Job: keep a wheel bearing from walking out of its aluminium upright when the rover scrubs round on the spot.

The bearing's outer ring is 52 mm across and lies flush with the upright's outer face. That face is 60 mm square, centred on the bearing, with four M4 threads at the corners of a 46 mm square. You may touch only the outermost 4 mm of the ring's radius, because the seal and the turning inner ring lie inside that.

A wheel hub flange, 80 mm across, turns 6 mm away from the same face. Everything, screw heads included, has to live in that gap.

The thrust outward reaches 500 N. Expect water and grit from the floor. We need 160 a year.

A flat plate is enough: it bridges the joint between ring and upright and is screwed down at its corners. I cut it by laser from 2 mm S235 and zinc plate it against the wet.

The outline follows the upright's face, 60 mm square with 6 mm corners. The bore is 45 mm, so the plate laps 3.5 mm over the ring and stays off the seal. Four 4.5 mm holes take M4 button screws. Their heads are 2.2 mm high, so plate and heads take 4.2 mm of the 6 mm gap.

The weakest place is the middle of each side, where (60 − 45)/2 = 7.5 mm is left. Each side carries 125 N over 46 mm between screws. As a simple beam that is 125 × 46/8 = 719 Nmm on 7.5 × 2²/6 = 5 mm³, or 144 MPa against a yield of 235 MPa.

The part in CadQuery (millimetres):

```python
"""Bearing retainer."""

import cadquery as cq

CLEAR = {2: 2.4, 2.5: 2.9, 3: 3.4, 4: 4.5, 5: 5.5, 6: 6.6, 8: 9}
BEARINGS = {6804: (20, 23.8, 32, 7), 6805: (25, 28.8, 37, 7), 3205: (25, 33.6, 52, 20.6)}  # bore, inner ring, outside, width
UPRIGHT_W = 60
RETAINER_T, RETAINER_SCREWS = 2, 46
HUB_BEARING = 3205


def make_retainer():
    return (
        cq.Workplane("XY")
        .rect(UPRIGHT_W, UPRIGHT_W)
        .extrude(RETAINER_T)
        .edges("|Z")
        .fillet(6)
        .faces(">Z")
        .workplane(origin=(0, 0, RETAINER_T))
        .hole(2 * (BEARINGS[HUB_BEARING][2] / 2 - 3.5))
        .faces(">Z")
        .workplane(origin=(0, 0, RETAINER_T))
        .rarray(RETAINER_SCREWS, RETAINER_SCREWS, 2, 2)
        .hole(CLEAR[4])
    )


result = make_retainer()
```
